- Right half of the body shell of an 11 kg survey drone. It gives the body its shape and encloses frame, battery and electronics.
- Datum: x forward from midway between the lift rotors, y outward from the centre plane, z up from the ground; mm.
- Left half: meets it at y = 0.
- Plywood frame: outer face at y = 75, x -112 to 66, z from 146; a bulkhead at x = -275.
- Wing root at y = 88: 13% section, x 74 to -200, nose at z 245, tail at z 235. Two joiners cross at x 20 and -72, z 254.
- Battery 205 x 84 x 72, from x = 145, on a floor at z 146.
- Openings on top: x 85 to 371, -113 to 57 and -284 to -141; nose inlet x 392 to 422, to y = 12.
- Openings in the side: wing's cables x -54 to -14, z 241 to 256; tail servo's lead, 10 across, at x -664, z 203.
- Openings in the belly: camera cover x -85 to 55 and front legs' block x 139 to 203, both to y = 64; rear leg's block x -722 to -668, to y = 14; radar x -160 to -120, to y = 20; pusher's controller x -366 to -294, to y = 17; pitot holder x 336 to 382, to y = 6.
- Tail cone from x = -740, 85 wide and 85 high there.
- Two 4 mm carbon rods run aft along this side to x = -736.
- The frame takes the wing loads; the shell takes air loads, and landing loads through blocks glued into it.
- The rotor discs begin at y = 182.
- 300 a year.

The shell has to be light, large and full of seats, and the frame and glued-in blocks take the point loads, so I mould it in bead foam. At 300 a year one mould pays for forming everything at once. It parts at the centre plane, and every bay, groove and bulkhead seat opens toward y = 0, so the core draws straight out.

The walls are about 14 mm by the wing and 10 mm toward the tail. At the battery bay's lower front corner (x 353, y 46, z 143) the plain outline would leave only 1.2 mm, which the beads won't fill. So the outside of both halves swells by a good 2 mm below the widest line from x = 305 to 370, and fades out beyond; that leaves about 3.5 mm. The outside swells to 94 mm half width at the wing, which leaves foam outside the frame's face at 75. A fillet grows the wing's section inward from y = 88, so the joint has no sharp corner.

Behind the aft bulkhead two ridges stand on the inside wall, each with a groove for a carbon rod; the rods stiffen the slender tail. At x = -740 a 14 mm tenon on the lower part enters the tail cone and centres it. The hatches rest on ledges beside their openings.

CAD program (CadQuery, mm):

```python
"""Fuselage right: the left half, mirrored. Here y points to the left wing, so this half lies at negative y."""

import math
import cadquery as cq

OUT = (0, 1, 0)
HULL = [
    (-740, 42, 129, 167, 213, 2.4), (-620, 54, 123, 160, 224, 2.6), (-450, 69, 117, 154, 241, 2.8), (-280, 82, 115, 153, 256, 3.0),
    (-100, 91, 113, 156, 270, 3.0), (50, 94, 112, 161, 278, 2.9), (150, 93, 113, 165, 276, 2.8), (250, 88, 117, 169, 265, 2.6),
    (330, 77, 123, 172, 247, 2.4), (390, 60, 133, 175, 223, 2.2), (430, 39, 149, 177, 201, 2.1), (453, 18, 165, 178, 187, 2.0),
    (462, 7, 173, 178, 182, 2.0), (464, 3, 176, 178, 180, 2.0),
]
CAVITY = [
    (-758, 25, 147, 169, 195, 2.2), (-700, 35, 138, 165, 206, 2.4), (-620, 44, 133, 160, 214, 2.6), (-450, 59, 127, 154, 231, 2.8),
    (-280, 70, 127, 153, 243, 3.0), (-100, 77, 127, 156, 256, 3.0), (50, 80, 126, 161, 264, 2.9), (150, 79, 127, 165, 262, 2.8),
    (250, 74, 131, 169, 251, 2.6), (330, 63, 137, 172, 233, 2.4), (350, 58, 140, 173, 227, 2.3),
]
SWELL = [(-740, 0), (240, 0), (305, 7), (370, 7), (410, 0), (464, 0)]  # x, and how much less the belly's flanks lean in: foam round the battery bay's lower front corner
SHOULDER = [(30, 8, 30, 0.03), (58, 8, 12, 0.016), (76, 3, 3, 0.004), (88, 0, 0, 0)]  # wing fillet: y, growth forward, aft and in thickness
STIFFENERS = [((-736, 26, 189), (-60, 74, 219)), ((-736, 23, 152), (-60, 74, 156))]  # upper and lower, from the tail frame to the side frame
STIFFENER_D = 4
STIFFENER_BED = 5
CANOPY_FRONT, CANOPY_REAR, CANOPY_CORNER, CANOPY_RAKE = (371, 198), (85, 232), 22, 25  # ends of the seat as (x, z)
CANOPY_LIP = (150, 230, 58, 66)  # x and y of the two locating lips
MID_HATCH, REAR_HATCH = ((57, 263.5), (-113, 259.5), 40, -93), ((-141, 255.5), (-284, 244), 44, -264)  # front and rear ends of the seat as (x, z), half width, x of the knob
CANOPY_KNOB = (105, 266)
LEDGE = 4
TAB, TONGUE_OUT = (32, 14, 2), 6  # plywood tongue and keeper
INLET = (392, 422, 12, 179)  # x from, x to, half width, floor
WING = [(88, 74, -200, 245, 235), (1040, 62, -138, 256, 251)]
WING_FOIL = (0.13, 0.03)
EDGE = 3.2  # trailing edges, thick enough for the beads to fill
ROOT_Y = 88
THRUST_Z = 172
MAIN_SPAR = (20, 16)  # x, and diameter of the sleeve; joiner and outer spar are 2 smaller
REAR_SPAR = (-72, 14)
SPAR_Z = 254
TAIL_PLUG_X = -664
CONE = [(-740, 42.4, 128.6, 167, 213.4, 2.4), (-800, 36.5, 135, 170, 207.5, 2.2), (-854, 29, 143, THRUST_Z, 201, 2.0)]
CONE_WALL, TENON = 1.5, 14  # the fuselage reaches that far into the cone
LEG_BLOCK = (139, 203, 64)
TRAY_SCREW_Y = 52
SKID_BLOCK = (-722, -668, 14, 145)
TAIL_FRAME_X = (-740, -690)
PITOT_Z = 129
PITOT_BLOCK = (336, 382, 6, 138)
PLY = 3
BAY_HALF = 72
FLOOR_Z = 146
FRONT_WALL_X, REAR_WALL_X, AFT_WALL_X = 63, -112, -275  # rear faces
SIDE_FRAME = [(-112, 146), (66, 146), (66, 225), (38, SPAR_Z), (-88, SPAR_Z), (-112, 235)]
SPAR_PLATE = [(-96, 234), (42, 234), (42, 246), (27, 265), (12, 265), (-77, 262.3), (-96, 246)]
SPAR_PLATE_SCREWS = [(-88, 242), (-2, 242), (34, 241)]
BULKHEAD, AFT_BULKHEAD = [(55, 137), (72, 146), (72, 225)], [(56, 137), (70, 146), (70, 205), (48, 235)]  # y, z of one half
CABLE_WINDOW = (-54, -14, 241, 256)
BELLY_X = (-85, 55)
BELLY_HALF = 64
BATTERY = (205, 84, 72)
BATTERY_X = 145
TRAY_END = 352
DECK_T = 2
RADAR, PUSHER_ESC = (-160, -120, 20, 114), (-366, -294, 17, 115)
COMPASS_AT, COMPASS_SHELF = (-440, 0, 212), (40, 104)  # far from the pusher's supply, with only foam over it


def block(x0, x1, y0, y1, z0, z1):
    return cq.Workplane("XY").box(x1 - x0, y1 - y0, z1 - z0, centered=False).translate((x0, y0, z0))


def rod(x, z, y0, y1, d):
    """A round bar along y."""
    return cq.Workplane("XZ", origin=(x, y0, z)).circle(d / 2).extrude(y0 - y1)


def slab(outline, y0, y1):
    """An outline of (x, z), drawn out along y."""
    return cq.Workplane("XZ", origin=(0, y0, 0)).polyline(outline).close().extrude(y0 - y1)


def bar(outline, x0, x1):
    """An outline of (y, z), drawn out along x."""
    return cq.Workplane("YZ", origin=(x0, 0, 0)).polyline(outline).close().extrude(x1 - x0)


def loft(sections, ruled=False):
    return cq.Workplane(obj=cq.Solid.makeLoft(sections, ruled))


def both_sides(half):
    return half + [(-a, b) for a, b in reversed(half)]


def running_total(steps):
    """The distance from the start to each mark, the start included."""
    marks = [0]
    for step in steps:
        marks.append(marks[-1] + step)
    return marks


def passed(marks, at):
    """How many of the rising marks lie at or before that place."""
    return sum(mark <= at for mark in marks)


def smooth(rows, parts):
    """Rows at those parts of the length, on curves that pass through the given ones and never overshoot them."""
    steps = [math.hypot(b[0] - a[0], max(abs(v - u) for u, v in zip(a[1:4], b[1:4]))) for a, b in zip(rows, rows[1:])]
    rates = [[(v - u) / h for u, v in zip(a, b)] for a, b, h in zip(rows, rows[1:], steps)]
    slopes = [rates[0], *([2 * p * q / (p + q) if p * q > 0 else 0 for p, q in zip(a, b)] for a, b in zip(rates, rates[1:])), rates[-1]]
    marks, out = running_total(steps), []
    for s in (marks[-1] * f for f in parts):
        k = min(passed(marks, s), len(steps)) - 1
        t, h = (s - marks[k]) / steps[k], steps[k]
        out.append([(1 + 2 * t) * (1 - t) ** 2 * a + t * (1 - t) ** 2 * h * p + t * t * (3 - 2 * t) * b + t * t * (t - 1) * h * q
                    for a, b, p, q in zip(rows[k], rows[k + 1], slopes[k], slopes[k + 1])])
    return out


def evenly(count):
    return [k / (count - 1) for k in range(count)]


def between(rows, at):
    """The row at that station, on a straight line between its neighbours."""
    k = min(max(passed([r[0] for r in rows], at), 1), len(rows) - 1)
    t = (at - rows[k - 1][0]) / (rows[k][0] - rows[k - 1][0])
    return [a + (b - a) * t for a, b in zip(rows[k - 1], rows[k])]


def round_section(x, half, belly, chine, back, full, crease=1.0, swell=0):
    """A full back and a belly that meet at the widest line, in a chine if there is a crease. A swell fills out the belly's flanks."""
    edges = []
    for high, power, lean, more in ((back - chine, full, 0.04 * crease, 0), (belly - chine, full + (2.3 - full) * crease, 0.5 * crease, swell)):
        lean, turns = min(lean * abs(high), 0.3 * half) - more, [k * math.pi / 400 for k in range(401)]
        rise = [math.sin(t) ** (2 / power) if 0 < k < 400 else 0 for k, t in enumerate(turns)]
        fine = [cq.Vector(x, (half - lean * r) * math.copysign(abs(math.cos(t)) ** (2 / power), math.cos(t)), chine + high * r) for t, r in zip(turns, rise)]
        run = running_total((b - a).Length for a, b in zip(fine, fine[1:]))
        points = [fine[0]]
        for s in (run[-1] * k / 12 for k in range(1, 12)):
            i = passed(run, s) - 1
            points.append(fine[i] + (fine[i + 1] - fine[i]) * ((s - run[i]) / (run[i + 1] - run[i])))
        points.append(fine[-1])
        ways = [cq.Vector(0, -lean, way * high).normalized() * (run[-1] / 12) for way in (1, -1)]
        edges.append(cq.Edge.makeSpline(points, tangents=ways, parameters=list(range(13)), scale=False))
    return cq.Wire.assembleEdges(edges)


def hull():
    """The fuselage's skin; its sections close up toward the nose."""
    return loft([round_section(*row, swell=between(SWELL, row[0])[1]) for row in smooth(HULL, [0.25 * f + 0.75 * math.sin(f * math.pi / 2) for f in evenly(29)])])


def cowl(wall):
    """The tail cone's skin, in which the chine runs out."""
    return loft([round_section(x, half - wall, belly + wall, chine, back - wall, full, crease) for (x, half, belly, chine, back, full), crease in zip(CONE, (1, 0.5, 0))])


def cavity():
    return loft([round_section(*row) for row in smooth(CAVITY, evenly(20))])


def foil_point(row, foil, part, side):
    """x and z at that part of the chord, on the upper (1) or lower (-1) skin of a four-digit section."""
    _, front, rear, nose, tail = row
    chord, (thick, camber) = front - rear, foil
    half = 5 * thick * chord * (0.2969 * part ** 0.5 - 0.126 * part - 0.3516 * part ** 2 + 0.2843 * part ** 3 - 0.1036 * part ** 4)
    mean = camber * chord * (1 - ((part - 0.4) / (0.4 if part < 0.4 else 0.6)) ** 2)
    return front - part * chord, nose + (tail - nose) * part + mean + side * (half + EDGE / 2 * part ** 0.5)


def foil_curve(row, foil):
    turns = [k / 12 for k in range(-12, 13)]
    points = [foil_point(row, foil, t * t, math.copysign(1, t)) for t in turns]
    return cq.Edge.makeSpline([cq.Vector(x, row[0], z) for x, z in points], parameters=turns)


def foil_section(row, foil):
    skin = foil_curve(row, foil)
    return cq.Wire.assembleEdges([skin, cq.Edge.makeLine(skin.endPoint(), skin.startPoint())])


def fuselage_skin():
    """The hull with the left wing's fillet and the tail cone's tenon."""
    _, front, rear, nose, tail = WING[0]
    tenon = cowl(CONE_WALL + 0.1).intersect(block(CONE[0][0] - TENON, 0, -60, 60, 100, THRUST_Z - 9))
    shoulder = loft([foil_section((y, front + ahead, rear - aft, nose, tail), (WING_FOIL[0] + more, WING_FOIL[1])) for y, ahead, aft, more in SHOULDER])
    return hull().union(tenon).union(shoulder)


def on_seat(body, front, rear, x):
    """Puts a body on a hatch's seat at x: its own x forward along the seat."""
    angle = -math.degrees(math.atan2(front[1] - rear[1], front[0] - rear[0]))
    return body.rotate((0, 0, 0), (0, 1, 0), angle).translate((x, 0, between([rear, front], x)[1]))


def stiffener_bed(ends):
    """A ridge on the foam's inside, from the aft bulkhead to the tail frame."""
    start, end = (cq.Vector(*between(ends, x)) for x in (TAIL_FRAME_X[1] - 2, AFT_WALL_X + 1))
    corners = [(-1, -STIFFENER_BED), (30, -STIFFENER_BED), (30, STIFFENER_BED), (-1, STIFFENER_BED)]
    outline = cq.Wire.makePolygon([start + cq.Vector(0, y, z) for y, z in corners], close=True)
    return cq.Solid.extrudeLinear(cq.Face.makeFromWires(outline), end - start)


def stiffener_groove(ends, x0, x1, reach):
    """Round at its floor, and open inboard (reach < 0) or outboard."""
    start, end = (cq.Vector(*between(ends, x)) for x in (x0, x1))
    along = (end - start).normalized()
    plane = cq.Plane(origin=start, xDir=cq.Vector(*OUT) - along * along.y, normal=along)
    width = STIFFENER_D + 0.1
    return cq.Workplane(plane).center(reach / 2, 0).slot2D(abs(reach) + width, width).extrude((end - start).Length)


def tail_frame_box(x0, x1):
    """Its corners hold the four stiffeners."""
    def section(x):
        (_, upper_y, upper_z), (_, lower_y, lower_z) = (between(ends, x) for ends in STIFFENERS)
        out, beyond = STIFFENER_D / 2 + 0.4, STIFFENER_D
        corners = both_sides([(lower_y + out, lower_z - beyond), (upper_y + out, upper_z + beyond)])
        return cq.Wire.makePolygon([cq.Vector(x, y, z) for y, z in corners], close=True)
    return loft([section(x0), section(x1)], ruled=True)


def canopy_prism():
    """The canopy's outline from the side, drawn right across."""
    (x0, z0), (x1, z1) = CANOPY_FRONT, CANOPY_REAR
    outline = [(x1, z1), (x0, z0), (x0 + 110 * math.tan(math.radians(CANOPY_RAKE)), z0 + 110), (x1, z0 + 110)]
    return slab(outline, -130, 130).edges("|Y").edges("<X").edges("<Z").fillet(CANOPY_CORNER)


def hatch_prism(front, rear, half):
    (x0, z0), (x1, z1) = front, rear
    return slab([(x0, z0), (x0 + 4, z0 + 40), (x1 - 8, z1 + 40), (x1, z1)], -half, half)


def battery_room():
    return block(BATTERY_X - 5, TRAY_END + 1, -46, 46, FLOOR_Z - PLY, FLOOR_Z + BATTERY[2] + 3)


def fuselage_pockets():
    """All that the core of the left half forms; each is open toward the centre plane."""
    tongue = block(-24, TONGUE_OUT + 2, -TAB[0] / 2 - 0.3, TAB[0] / 2 + 0.3, -TAB[2] - 4, 0)
    keeper = block(-21 - TAB[1], 0, -TAB[0] / 2, TAB[0] / 2, -12, 0)
    room = cavity()
    for ends in STIFFENERS:
        room = room.cut(stiffener_bed(ends))
    pockets = [room, canopy_prism(), on_seat(tongue, CANOPY_FRONT, CANOPY_REAR, CANOPY_FRONT[0]),
               keeper.translate((CANOPY_KNOB[0], 0, CANOPY_KNOB[1])), battery_room(),
               block(CANOPY_LIP[0] - 6, CANOPY_LIP[1] + 6, -5, CANOPY_LIP[3], 205, 240)]
    for front, rear, half, knob in (MID_HATCH, REAR_HATCH):
        opening = [front, rear, (rear[0], 215), (front[0], 215)]
        pockets += [hatch_prism(front, rear, half), slab(opening, -5, half - LEDGE), on_seat(tongue, front, rear, front[0]),
                    on_seat(keeper, front, rear, knob)]
    pockets += [
        slab(SIDE_FRAME, -5, BAY_HALF + PLY),  # camera bay
        slab(SPAR_PLATE, -5, BAY_HALF),
        *(rod(x, z, -5, BAY_HALF + PLY + 2.5, 7.5) for x, z in SPAR_PLATE_SCREWS),
        block(REAR_SPAR[0] - 14, MAIN_SPAR[0] + 18, -5, MID_HATCH[2], 240, 270),
        *(bar(both_sides(BULKHEAD), x, x + PLY) for x in (FRONT_WALL_X, REAR_WALL_X)),
        bar(both_sides(AFT_BULKHEAD), AFT_WALL_X, AFT_WALL_X + PLY),
        block(FRONT_WALL_X, 310, -5, 50.5, FLOOR_Z - PLY - 3, FLOOR_Z + 4),  # tray and straps
        block(LEG_BLOCK[0] - 8, LEG_BLOCK[1] + 8, -5, TRAY_SCREW_Y + 6.5, FLOOR_Z - PLY, FLOOR_Z + 4),
        block(BELLY_X[0] - 0.5, BELLY_X[1] + 0.5, -5, BELLY_HALF + 0.5, 95, FLOOR_Z + 1),
        block(CABLE_WINDOW[0], CABLE_WINDOW[1], -5, ROOT_Y + 5, *CABLE_WINDOW[2:]),
        *(rod(x, SPAR_Z, -5, ROOT_Y + 5, d - 1.9) for x, d in (MAIN_SPAR, REAR_SPAR)),
        block(LEG_BLOCK[0], LEG_BLOCK[1], -5, LEG_BLOCK[2], 95, FLOOR_Z - PLY),
        block(SKID_BLOCK[0], SKID_BLOCK[1], -5, SKID_BLOCK[2], 95, SKID_BLOCK[3] + 5),
        tail_frame_box(TAIL_FRAME_X[0] - 3, TAIL_FRAME_X[1]),
        block(PITOT_BLOCK[0], PITOT_BLOCK[1], -5, PITOT_BLOCK[2], 95, PITOT_BLOCK[3]),
        block(240, PITOT_BLOCK[0] + 1, -5, 4, PITOT_Z - 2, FLOOR_Z),  # hoses
        block(PITOT_BLOCK[0], TRAY_END + 1, -5, PITOT_BLOCK[2], PITOT_Z, FLOOR_Z),
        *(block(x0, x1, -5, half, 95, 140) for x0, x1, half, _ in (RADAR, PUSHER_ESC)),
        block(-26, 26, -5, 26, -DECK_T, 16).translate(COMPASS_AT),
        block(-COMPASS_SHELF[0] / 2, COMPASS_SHELF[0] / 2, -5, COMPASS_SHELF[1] / 2, -DECK_T, 0).translate(COMPASS_AT),
        block(INLET[0], INLET[1], -5, INLET[2], INLET[3], 240),
        block(TRAY_END - 5, INLET[0] + 1, -5, INLET[2] - 2, INLET[3] + 1, INLET[3] + 9),  # cooling duct
        rod(TAIL_PLUG_X, 203, -5, 60, 10),  # tail servo lead
        *(stiffener_groove(ends, TAIL_FRAME_X[1] - 3, ends[1][0] + 1, -16) for ends in STIFFENERS),
    ]
    return pockets


def make_fuselage_left():
    body = fuselage_skin().intersect(block(-800, 500, 0, 150, 50, 350))
    for pocket in fuselage_pockets():
        body = body.cut(pocket)
    return body


result = make_fuselage_left().mirror("XZ")
```
